A timing belt drives a conveyor's pulley from a worm reducer. This part closes the drive's guard on the conveyor side and carries the rest of the guard. Positions are from the pulley shaft's axis.

- Pulley shaft: 25 mm. Reducer shaft: 19 mm, 338.5 mm back and 234.8 mm lower, so 411.9 mm away. It shifts 6 mm either way horizontally when the belt is tensioned.
- Support: two M6 threads in the frame, 76 and 156 mm back, both 81.3 mm lower.
- The cover weighs 1.9 kg. It hangs on two posts with M8 threads, on the line between the shafts, 75 and 340 mm from the pulley shaft.
- The cover's side wall has its inner face 60 mm from both axes and from the line between them.
- Sleeves on this part shield both shafts; no other opening may admit a 12 mm finger.
- Indoors, with dust and odd splashes.
- Yearly need: 200.

Everything here lies in one plane, so the part is a flat plate, laser cut from S235 with all its holes in one setting.

Its outline runs 59 mm round both shaft axes. That leaves 1 mm to the cover's wall, which slips over the edge without a fight and lets no finger in.

The pulley shaft passes a 32 mm hole, with 3.5 mm all round. The reducer shaft moves, so its opening is a horizontal slot, 26 mm high and 38 mm long. It keeps the same 3.5 mm at both ends of the 6 mm shift.

The two support screws are only 80 mm apart, and the plate reaches almost 300 mm past the nearer one toward the reducer, with the cover on it. Hence 5 mm plate: it is (5/2)³ = 16 times as stiff as 2 mm sheet. The posts get 9 mm holes and the support screws 6.6 mm. Powder coat follows welding of the shaft sleeves.

The model, in build123d:

```python
"""Drive guard back."""

import math
from build123d import *

CHANNEL_W = 40
FRAME_Z = 591
TUBE_H = 63.5
FRAME_MID = FRAME_Z + TUBE_H / 2
PULLEY_X = 568
AXIS_Z = 704
SHAFT_D = 25
MOUNT_T = 8
MOUNT_SLOT = 12
CASE_TOP = 73.8
OUTPUT_D, OUTPUT_Z = 19, FRAME_Z - CHANNEL_W - MOUNT_T - CASE_TOP
TOOTH_PITCH, BIG_TEETH, SMALL_TEETH, BELT_TEETH = 8, 40, 34, 140
TIMING_SPAN, TIMING_STEP = TOOTH_PITCH * (2 * BELT_TEETH - BIG_TEETH - SMALL_TEETH) / 4, TOOTH_PITCH * (BIG_TEETH - SMALL_TEETH) / math.tau
TIMING_CENTRES = (TIMING_SPAN + math.sqrt(TIMING_SPAN ** 2 - 2 * TIMING_STEP ** 2)) / 2
DRIVE_SLOPE = math.asin((AXIS_Z - OUTPUT_Z) / TIMING_CENTRES)
HOOD_T = 2
HOOD_BACK_T = 5
HOOD_R = 62
HOOD_SCREWS = (412, 492)
HOOD_POSTS = [(75, 0), (340, 0)]
CLEARANCE = {3: 3.4, 4: 4.5, 6: 6.6, 8: 9, 10: 10.5}
UP = (Align.CENTER, Align.CENTER, Align.MIN)
Y = Vector(0, 1, 0)
Z = Vector(0, 0, 1)
CUT = Mode.SUBTRACT


def boss(d, length, points=((0, 0, 0),), way=Z, mode=Mode.ADD):
    with Locations(*[Plane(p, z_dir=way).location for p in points]):
        Cylinder(d / 2, length, align=UP, mode=mode)


def drill(d, depth, points=((0, 0, 0),), way=Z):
    boss(d, depth, points, way, CUT)


def hood_outline(radius, low, high, mode=Mode.ADD):
    """From the drive pulley's axis along x to the reducer's."""
    with BuildSketch(Plane.XY.offset(low)) as outline:
        with Locations((TIMING_CENTRES / 2, 0)):
            SlotCenterToCenter(TIMING_CENTRES, 2 * radius)
    extrude(outline.sketch, high - low, mode=mode)


def drive_plane(y):
    """On the drive pulley's axis, x toward the reducer's, z along the shafts, away from the conveyor."""
    return Plane((PULLEY_X, y, AXIS_Z), (-math.cos(DRIVE_SLOPE), 0, -math.sin(DRIVE_SLOPE)), Y)


with BuildPart() as back:
    hood_outline(HOOD_R - HOOD_T - 1, 0, HOOD_BACK_T)
    drill(SHAFT_D + 7, HOOD_BACK_T)
    with BuildSketch():
        with Locations((TIMING_CENTRES, 0)):
            SlotCenterToCenter(MOUNT_SLOT, OUTPUT_D + 7, rotation=math.degrees(DRIVE_SLOPE))
    extrude(amount=HOOD_BACK_T, mode=CUT)
    drill(CLEARANCE[8], HOOD_BACK_T, HOOD_POSTS)
    drill(CLEARANCE[6], HOOD_BACK_T, [drive_plane(0).to_local_coords(Vector(x, 0, FRAME_MID)) for x in HOOD_SCREWS])

result = back.part
```
